- Encloses a worm gear in 0.14 litre of oil and carries a jack's 25 kN, up or down, to a base.
- Datum: wheel axis (vertical) at the worm's height. X points to the worm, Y to the back.
- Wheel: 71 mm diameter, entering from above.
- Covers: 80 mm spigots, 26 mm long, seated at Z ±49. Four M8 screws each on a 100 mm circle, the upper set from 22.5°, the lower from 45°.
- Worm: 31.3 mm diameter, axis at X 45. Front bearings 47 mm, Y -41 to -69; rear bearing 35 mm, Y 36 to 47. Thrust 1.4 kN.
- Front seal 47 x 7; rear cap 40 x 7.
- Motor adapter at Y -94: 50 mm spigot, four M8 on a 70 mm circle.
- Base: four M8 at X -50 and 82, Y ±57.
- Filling, venting and greasing from outside.
- 300 a year.

The oil room has to be wider than the 80 mm bore through which the wheel enters. A core forms that easily at 300 a year, so this is a sand casting in A356, parted through the worm's axis with 1° of draft.

The room is 42 mm high inside a 98 mm body. That leaves 28 mm of metal above and below for the cover spigots and the 19 mm deep M8 threads that carry the load. Bosses with 8 mm walls reach in to hold the worm's bearings.

The top, bottom, left side and neck end are milled. The 80 mm bore runs straight through, so both cover seats share one axis. In the neck, a 41 mm hole forms the shoulder behind the front bearings and still lets the worm through. A circlip groove closes that seat, while the 35 mm rear seat is plain so its bearing can float.

The part in build123d (millimetres):

```python
"""Housing."""

from math import cos, radians, sin
from build123d import *

BREAK = 0.5
LEAD_IN = 1
PITCH = {4: 0.7, 6: 1, 8: 1.25}
PORT_PITCH = 1
TAP_DEPTH = 19
PAIR_OD = 47
PAIR_W = 14
FAR_OD = 35
SEAL_W = 7
NIPPLE_D = 6
PORT_TAP = 10
BORE_SHIM_T = 1.1
CLIPS = {15: (14.3, 1.1, 1, 2.2), 47: (49.5, 1.85, 1.75, 4.4)}  # DIN 471, 472: groove, its width, ring's thickness, its breadth
CENTRES = 45
BOX_LEFT, BOX_RIGHT, BOX_W, BOX_H = -60, 92, 134, 98
DRAFT, STOCK, SIDE_STOCK, BLEND = 1, 3, 4, 4
RIB_OUT, RIB_W = 3, 9
NECK_END, NECK_W, NECK_R, NECK_CIRCLE, PILOT_D, PILOT_DEPTH = 94, 72, 7, 70, 50, 5
DENT_L, DENT_W, DENT_DEPTH, DENT_Y = 46, 11, 2, -81
TOP_HOLES = [(x, y) for x in (-50, 82) for y in (-57, 57)]
SIDE_HOLES = [(y, z) for y in (-45, 45) for z in (-37, 37)]
OIL_Y = -28
OIL_D = 20
OIL_SEAT_D = 27
OIL_SEAT_DEPTH = 5.5
ROOM_LEFT, ROOM_RIGHT, ROOM_W, ROOM_H, ROOM_R, BOSS_WALL = -44, 78, 110, 42, 5, 8  # oil room
SHOULDER_D, SHOULDER_Z, BLIND_D, FAR_ENTRY_D = 41, 36, 40, 36  # behind the bearing pair; the blind cap's seat and shoulder
BOX_VENT, FEED_Z, FEED_SEAT = (64, 26), 41.5, 65  # breather on top; nipple at the back for the upper bearing and seal
COLLAR_CIRCLE = 100
COLLAR_ANGLES = [22.5 + 90 * k for k in range(4)]
COVER_D = 80
FAR_Z = -36
FAR_END = -50
PAIR_Z = 41
PAIR_END = PAIR_Z + 2 * PAIR_W
PAIR_CLIP_Z = PAIR_END + BORE_SHIM_T + CLIPS[PAIR_OD][2] - CLIPS[PAIR_OD][1]
SPOT_D = 11
DIAGONALS = range(45, 360, 90)
VENT_D = 10


def polar(r, angle):
    return r * cos(radians(angle)), r * sin(radians(angle))


COLLAR_HOLES = [polar(COLLAR_CIRCLE / 2, a) for a in COLLAR_ANGLES]
NECK_HOLES = [polar(NECK_CIRCLE / 2, a) for a in DIAGONALS]
BOTTOM_HOLES = [polar(COLLAR_CIRCLE / 2, a) for a in DIAGONALS]
FLIP = Rot(180, 0, 0)
WORM_AXIS = Pos(CENTRES, 0, 0) * Rot(90, 0, 0)


def radial(r, angle, z):
    """A place at radius r whose z points away from the axis and whose x lies along it."""
    return Rot(0, 0, angle) * Pos(r, 0, z) * Rot(0, 90, 0)


BOX_FEED = radial(FEED_SEAT, 90, FEED_Z)


def barrel(d, z0, z1, mode=Mode.ADD):
    with Locations((0, 0, (z0 + z1) / 2)):
        Cylinder(d / 2, abs(z1 - z0), mode=mode)


def bore(d, z0, z1):
    barrel(d, z0, z1, Mode.SUBTRACT)


def tapped(d, depth):
    bore(d, -depth, 0)
    bore(round(d - PITCH[d], 1), -depth - 2 * PITCH[d], 0)


def port(d, depth):
    bore(d, -PORT_TAP, 0)
    bore(d - PORT_PITCH, -depth, 0)


def rims(*circles):
    """The round edges given as (diameter, z)."""
    return [e for e in edges().filter_by(GeomType.CIRCLE) for d, z in circles
            if abs(2 * e.radius - d) < 0.2 and (e.arc_center - Vector(0, 0, z)).length < 0.01]


def housing_outside():
    """The casting without its core, parted through the worm's axis."""
    length, neck_end = BOX_RIGHT - BOX_LEFT + SIDE_STOCK, NECK_END + SIDE_STOCK
    with BuildPart() as body:
        with BuildSketch():
            with Locations((BOX_RIGHT, 0)):
                Rectangle(length, BOX_W + 1, align=(Align.MAX, Align.CENTER))
        extrude(amount=BOX_H / 2 + STOCK, taper=DRAFT)
        with BuildSketch(Plane.XZ) as neck:
            with Locations((CENTRES, 0)):
                Trapezoid(NECK_W, NECK_W / 2, 90 - DRAFT, align=(Align.CENTER, Align.MIN))
            fillet(neck.vertices().group_by(Axis.Y)[-1], NECK_R)
        extrude(amount=neck_end)
        front = body.faces().filter_by(lambda f: f.normal_at().Y < -0.9).sort_by(Axis.Y)
        draft(front[0], Plane.XY, DRAFT)
        front = body.faces().filter_by(lambda f: f.normal_at().Y < -0.9).sort_by(Axis.Y)
        fillet(front[-1].edges().filter_by(lambda e: abs(e.center().X - CENTRES) < NECK_W / 2 and e.center().Z < NECK_W / 2 + 1), BLEND)
        with BuildSketch():  # the rib along the parting
            with Locations((BOX_RIGHT - length, 0)):
                Rectangle(CENTRES - BOX_LEFT, BOX_W / 2 + RIB_OUT, align=(Align.MIN, Align.MAX))
            with Locations((CENTRES, 0)):
                Rectangle(NECK_W + 2 * RIB_OUT, neck_end, align=(Align.CENTER, Align.MAX))
        extrude(amount=RIB_W / 2, taper=35)
        with BuildSketch(Plane.XY.offset(NECK_W / 2)):
            with Locations((CENTRES, DENT_Y)):
                RectangleRounded(DENT_L, DENT_W, 3)
        extrude(amount=-DENT_DEPTH, taper=15, mode=Mode.SUBTRACT)
        mirror(about=Plane.XY)
    return body.part


def oil_room():
    with BuildPart() as room:
        with BuildSketch() as plan:
            with Locations((ROOM_LEFT, 0)):
                Rectangle(ROOM_RIGHT - ROOM_LEFT, ROOM_W, align=(Align.MIN, Align.CENTER))
            for d, y, side in ((PAIR_OD, -SHOULDER_Z, Align.MAX), (FAR_OD, -FAR_Z, Align.MIN)):  # bosses for the worm's bearings
                with Locations((CENTRES - d / 2 - BOSS_WALL, y)):
                    Rectangle(ROOM_W, ROOM_W, align=(Align.MIN, side), mode=Mode.SUBTRACT)
            fillet(plan.vertices(), ROOM_R)
        extrude(amount=ROOM_H / 2, both=True)
        fillet(room.edges().group_by(Axis.Z)[0] + room.edges().group_by(Axis.Z)[-1], BLEND)
    return room.part


with BuildPart() as housing:
    add(housing_outside())
    add(oil_room(), mode=Mode.SUBTRACT)
    with Locations((BOX_LEFT, -NECK_END, 0)):  # the four milled faces
        Box(2 * BOX_W, 2 * BOX_W, BOX_H, align=(Align.MIN, Align.MIN, Align.CENTER), mode=Mode.INTERSECT)
    Hole(COVER_D / 2)
    chamfer(rims((COVER_D, BOX_H / 2), (COVER_D, -BOX_H / 2)), LEAD_IN)
    with Locations(*[side * Pos(x, y, BOX_H / 2) for side, holes in ((Pos(), COLLAR_HOLES), (FLIP, BOTTOM_HOLES)) for x, y in holes + TOP_HOLES]):
        tapped(8, TAP_DEPTH)
    with Locations((*BOX_VENT, BOX_H / 2)):
        port(VENT_D, BOX_H / 2)
    with Locations(BOX_FEED):
        bore(SPOT_D, 0, STOCK)
        port(NIPPLE_D, FEED_SEAT)
    with Locations(*[Location((BOX_LEFT, y, z), (0, -90, 0)) for y, z in SIDE_HOLES]):
        tapped(8, TAP_DEPTH)
    with Locations(Location((BOX_LEFT, OIL_Y, 0), (0, 90, 0))):
        bore(OIL_SEAT_D, 0, OIL_SEAT_DEPTH)
        bore(OIL_D, 0, ROOM_LEFT - BOX_LEFT + 1)
    with Locations(WORM_AXIS):
        bore(BLIND_D, -BOX_W, SEAL_W - BOX_W / 2)
        bore(FAR_ENTRY_D, -BOX_W, FAR_END)
        bore(FAR_OD, FAR_END, 0)
        bore(SHOULDER_D, SHOULDER_Z - BLEND, PAIR_Z)
        bore(PAIR_OD, PAIR_Z, NECK_END)
        bore(CLIPS[PAIR_OD][0], PAIR_CLIP_Z, PAIR_CLIP_Z + CLIPS[PAIR_OD][1])
        bore(PILOT_D, NECK_END - PILOT_DEPTH, NECK_END)
        for d, lead, mouth in ((PILOT_D, BREAK, Pos(0, 0, NECK_END)), (PAIR_OD, LEAD_IN, Pos(0, 0, NECK_END - PILOT_DEPTH)),
                               (BLIND_D, LEAD_IN, FLIP * Pos(0, 0, BOX_W / 2 + BREAK))):  # lead-ins for adapter, seal and cap
            with Locations(mouth):
                Cone(d / 2, d / 2 + lead, lead, align=(Align.CENTER, Align.CENTER, Align.MAX), mode=Mode.SUBTRACT)
        with Locations(*[(x, y, NECK_END) for x, y in NECK_HOLES]):
            tapped(8, TAP_DEPTH)

result = housing.part
```
